Bring the light of a small green lamp on a circuit board to the front of a drive tray's handle. The handle swings away from the lamp, so the guide belongs to the handle alone.

Take the centre of the handle's light slot, on its rear face, as the datum. The slot is 1.7 wide and 1.15 high there, and widens to 1.8 x 1.25 at the front face, 1.5 forwards. The board's surface is 8.3 below. The lamp shines upwards, 1.4 behind the handle's rear face and in line with the slot. Leave at least 1 mm free over the board for it. Behind the handle there are 4.5 mm of room.

No load; air up to 50 °C. 20,000 a year.

Light goes up and must leave forwards, so the guide is an L with a mirror at its corner. I mould it in green-tinted polycarbonate, which stands the warm air and is clear enough for a path this short.

The leg is 2.4 x 2.2 and ends 6.9 below the slot's centre, 1.4 over the board. Its upper rear edge is cut off at 45 degrees by 1.6. That face is centred 1.4 behind the handle, over the lamp, and level with the slot. Polycarbonate reflects fully beyond about 39 degrees, so the mirror needs no coating, only a polished tool.

The nose is 1.6 x 1.05, with 0.05 to 0.1 all round for glue in the slot, and 1.5 long, so it ends flush with the front. Slight draft on leg and nose frees it from the mould. The gate is on the leg's side, away from the lit faces.

CAD program (FreeCAD, mm):

```python
"""Light guide. Its leg takes the lamp's light, and a mirror at 45 degrees turns that out through the nose.

The origin is the slot's centre on the handle's rear face; Y points up and Z to the rear."""

import math

import FreeCAD as App
import Part
from FreeCAD import Vector

DRAFT = 1
FACE_Z = 7.7
FACE_T = 1.5
GRILLE_PITCH = 6
GRILLE_GAP = 2.2
GRILLE_L = 4.8
GRILLE_W = 1.25
GRILLE_SHORT = GRILLE_L - GRILLE_PITCH / 2
LIGHT_Z = FACE_Z + GRILLE_GAP
PIPE_W, PIPE_T, PIPE_Z, MIRROR, PIPE_PLAY = 2.4, 2.2, 3, 1.6, 0.2

ORIGIN = Vector(0, 0, 0)
X_AXIS = Vector(1, 0, 0)
Z_AXIS = Vector(0, 0, 1)


def tapered_block(width, length, height, dx, dy):
    """Block centred on the Z axis, narrowing upwards by dx and dy on each side."""
    x, y = width / 2, length / 2
    wedge = Part.makeWedge(-x, 0, -y, -y + dy, -x + dx, x, height, y, y - dy, x - dx)
    return wedge.rotated(ORIGIN, X_AXIS, 90)


y0, y1 = PIPE_Z - LIGHT_Z, MIRROR / 2
inset = PIPE_T * math.tan(math.radians(DRAFT))
leg = tapered_block(PIPE_W, y1 - y0, PIPE_T, inset, inset)
leg = leg.translated(Vector(0, (y0 + y1) / 2, 0))
mirror_edge = max(leg.Edges, key=lambda e: e.CenterOfMass.y + e.CenterOfMass.z)
leg = leg.makeChamfer(MIRROR, [mirror_edge])

nose_w, nose_h = GRILLE_SHORT - PIPE_PLAY, GRILLE_W - PIPE_PLAY
nose_r = 0.25
inset = FACE_T * math.tan(math.radians(DRAFT / 2))
cx, cy = nose_w / 2 - nose_r, nose_h / 2 - nose_r

# Two crossed blocks, with a quarter cone in each corner
nose_parts = [
    tapered_block(nose_w, 2 * cy, FACE_T, inset, 0),
    tapered_block(2 * cx, nose_h, FACE_T, 0, inset),
]
for x, y, angle in [(cx, cy, 0), (-cx, cy, 90), (-cx, -cy, 180), (cx, -cy, 270)]:
    corner = Part.makeCone(nose_r, nose_r - inset, FACE_T, ORIGIN, Z_AXIS, 90)
    nose_parts.append(corner.rotated(ORIGIN, Z_AXIS, angle).translated(Vector(x, y, 0)))
nose = nose_parts[0].multiFuse(nose_parts[1:]).removeSplitter()
nose = nose.rotated(ORIGIN, X_AXIS, 180)

result = leg.fuse(nose).removeSplitter()
Part.show(result)
```
